Stones and sprayed concrete fall on the driver of a tunnel vehicle, who needs a cover overhead.

The cover stands on two 100 mm square posts, 655 mm to each side of the centre line. Post tops and post line are the datum. Upright ribs under the cover run fore and aft, their inner faces 705 mm to each side.

- The seat's middle is 150 mm ahead of the posts. Cover at least 450 mm ahead of it, 450 mm behind it and 700 mm to each side.
- A person of 100 kg may stand on it.
- Two work lamps face forward, 400 mm to each side. Each has two M6 screws, 124 mm apart, 55 mm below the post tops.
- Two lamps hang under the rear on M10 studs, 330 mm behind the posts and 460 mm to each side.
- Up to 300 mm of height is free above the posts.

Make 40 a year.

One folded sheet gives both the cover and the upright face that the front lamps need. It is S235, 10 mm thick, laser-cut and folded twice on the brake with an inside radius of 12 mm.

The top is 1,050 × 1,600 mm. It reaches 500 mm ahead of the seat's middle, 550 mm behind it and 800 mm to each side. Front and rear edges turn down to a depth of 100 mm. These skirts stiffen the sheet between the ribs, and the front one holds the front lamps' screws on flat metal, clear of the bend.

A person of 1 kN midway over the 1,410 mm between the ribs, on a 500 mm strip, causes 352,500 / 8,333 = 42 N/mm². The thickness also lets every lamp thread be tapped straight into the sheet, with one diameter of depth for the M10 studs. What size of stone it stops has to be shown by a drop test.

The model, in CadQuery:

```python
"""Canopy roof.

x runs rearward, y up and z across the vehicle. The post line is at x = 2500, the post tops are at y = 3410, and the centre line is at z = 800.
"""

import cadquery as cq

ROOF_Z = 3420
ROOF_X = (1850, 2900)
ROOF_HALF = 800
ROOF_DROP = 100
REAR_LAMPS = (2830, 460)
LAMP_STUD = 10
LAMP_SCREWS = (-62, 62)
SIDES = (1, -1)
ROOF_T = 10
ROOF_R = 12  # inside radius
ROOF_LAMPS = (-400, 400)

inside = (
    cq.Workplane("XY", origin=(ROOF_X[0] + ROOF_T, ROOF_Z - ROOF_DROP, 0))
    .rect(ROOF_X[1] - ROOF_X[0] - 2 * ROOF_T, ROOF_DROP - ROOF_T, centered=False)
    .extrude(2 * ROOF_HALF)
    .edges("|Z and >Y")
    .fillet(ROOF_R)
)
roof = (
    cq.Workplane("XY", origin=(ROOF_X[0], ROOF_Z - ROOF_DROP, 0))
    .rect(ROOF_X[1] - ROOF_X[0], ROOF_DROP, centered=False)
    .extrude(2 * ROOF_HALF)
    .edges("|Z and >Y")
    .fillet(ROOF_R + ROOF_T)
    .cut(inside)
)

screw_holes = (
    cq.Workplane("YZ", origin=(ROOF_X[0], 0, 0))
    .pushPoints([(ROOF_Z - 65, ROOF_HALF + y + a) for y in ROOF_LAMPS for a in LAMP_SCREWS])
    .circle(6 / 2)
    .extrude(ROOF_T)
)
stud_holes = (
    cq.Workplane("XZ", origin=(0, ROOF_Z, 0))
    .pushPoints([(REAR_LAMPS[0], ROOF_HALF + s * REAR_LAMPS[1]) for s in SIDES])
    .circle(LAMP_STUD / 2)
    .extrude(ROOF_T)
)

result = roof.cut(screw_holes).cut(stud_holes)
```
